- Running surface for magnetic carriers that a planar motor drives from below, inside a laboratory bench.
- x from the bench's middle, y from its front, z from the floor.
- It is glued to the motor unit: 959 mm wide, y = 40 to 760, top at z = 634. Carriers should run as close to its coils as possible.
- Legs fill the corners: |x| above 450, y = 6 to 36 and 764 to 794. Face plates at y = 0 to 6 and 794 to 800 leave an opening 888 mm wide. In front a panel at y = -2 to 0 covers it up to z = 635.
- Carriers cross to the next deck at a pitch of 960 mm; the seam is filled with silicone. At the line's two ends a plate screwed to the motor unit's side stands 12 mm above the surface instead, from y = 40 to 760.
- Without power a carrier, whose base is 12 mm high, lies loose and must not slide off at the rear. The front stays open to a robot arm.
- A landing arm presses with up to 129 N.
- Buffer is spilled here and must stay off the motor unit. Wiped with 70% ethanol.
- 140 a year.

Between magnets and coils only a thin, non-magnetic skin is allowed. Stainless steel 304 suits: plain steel would hold the carriers fast, and aluminium conducts about twenty times better, so moving magnets would be braked by eddy currents. Over the motor unit the sheet is backed, so 1 mm bears the arm's 129 N there.

The sheet is laser cut, bent twice and powder coated. Between the legs it is 959 mm wide, which leaves a 1 mm seam for the silicone, and the sides have no raised edge, so carriers can cross. At front and rear it narrows to 886 mm to pass the legs, and in front it stands in the face plate's opening with 1 mm each side.

The front edge is bent down to about 20 mm below the surface. It stiffens the overhang and lets drips fall some 38 mm in front of the motor unit. The rear edge is bent up and stands 9.5 mm above the surface, enough to catch the carrier's 12 mm base. Bending can make 304 slightly magnetic, but both bends lie more than 30 mm outside the motor.

In the four corners, where the deck narrows, its edges are flat and end only 3 mm beyond the motor unit. Left bare, they would let a spill creep round them and under the sheet. Once the decks stand in line, a silicone bead, 3 mm wide and high, is therefore laid on the surface along these flat edges and on across the seams, also along the narrow parts' sides, which are flat too, as far as the front and rear bends. It lies outside the motor unit, so carriers above the coils clear it.

At the line's ends the deck is flush with the motor unit's side, and a spill could run down between that side and the end plate. A bead on the surface along the plate's foot would stand in the way of carriers, which run right up to the plate. The plate's designer is therefore asked to have a 3 mm silicone bead pressed between the plate and the edges of deck and motor unit, over the plate's whole length of 720 mm, and struck flush with the surface. The corner beads are carried on against the plate's ends. Spills then leave over the folded front edge only.

The model, in FreeCAD:

```python
"""Deck."""

import FreeCAD as App
import Part
from FreeCAD import Vector

PITCH = 960
DEPTH = 800
WIDTH = PITCH - 1  # leaves a seam between neighbours
BAR = 30
PLATE = 6
FACE_LEG = 36
DECK_Z = 635
DECK_T = 1
SPAN = DEPTH - 2 * (PLATE + BAR)


def about(size, middle=0):
    return middle - size / 2, middle + size / 2


def block(x, y, z):
    """A box between the limits x, y and z."""
    return Part.makeBox(x[1] - x[0], y[1] - y[0], z[1] - z[0], Vector(x[0], y[0], z[0]))


def round_edges(shape, corners, r):
    """Rounds the edges along x that pass through the (y, z) corners."""
    middles = [Vector(0, y, z) for y, z in corners]
    edges = [e for e in shape.Edges if any(e.CenterOfMass.distanceToPoint(m) < 0.01 for m in middles)]
    return shape.makeFillet(r, edges)


z, edge = DECK_Z - DECK_T / 2, DEPTH - PLATE - 1
width = PITCH - 2 * FACE_LEG - 2

# Folded sheet: front leg down, back leg up
front, back, sheet = about(DECK_T, 1), about(DECK_T, edge), about(DECK_T, z)
outline = [
    (front[0], z - 20),
    (front[1], z - 20),
    (front[1], sheet[0]),
    (back[1], sheet[0]),
    (back[1], z + 10),
    (back[0], z + 10),
    (back[0], sheet[1]),
    (front[0], sheet[1]),
]
points = [Vector(-width / 2, y, h) for y, h in outline]
section = Part.Face(Part.makePolygon(points + points[:1]))
fold = section.extrude(Vector(width, 0, 0))

# Bends with an inside radius of one thickness
fold = round_edges(fold, [(front[1], sheet[0]), (back[0], sheet[1])], DECK_T)
fold = round_edges(fold, [(front[0], sheet[1]), (back[1], sheet[0])], 2 * DECK_T)

# Over the motor unit; its flat front and rear edges get a silicone bead once the decks stand in line
deck = block(about(WIDTH), about(SPAN - 2, DEPTH / 2), sheet)

result = fold.fuse(deck).removeSplitter()
Part.show(result)
```
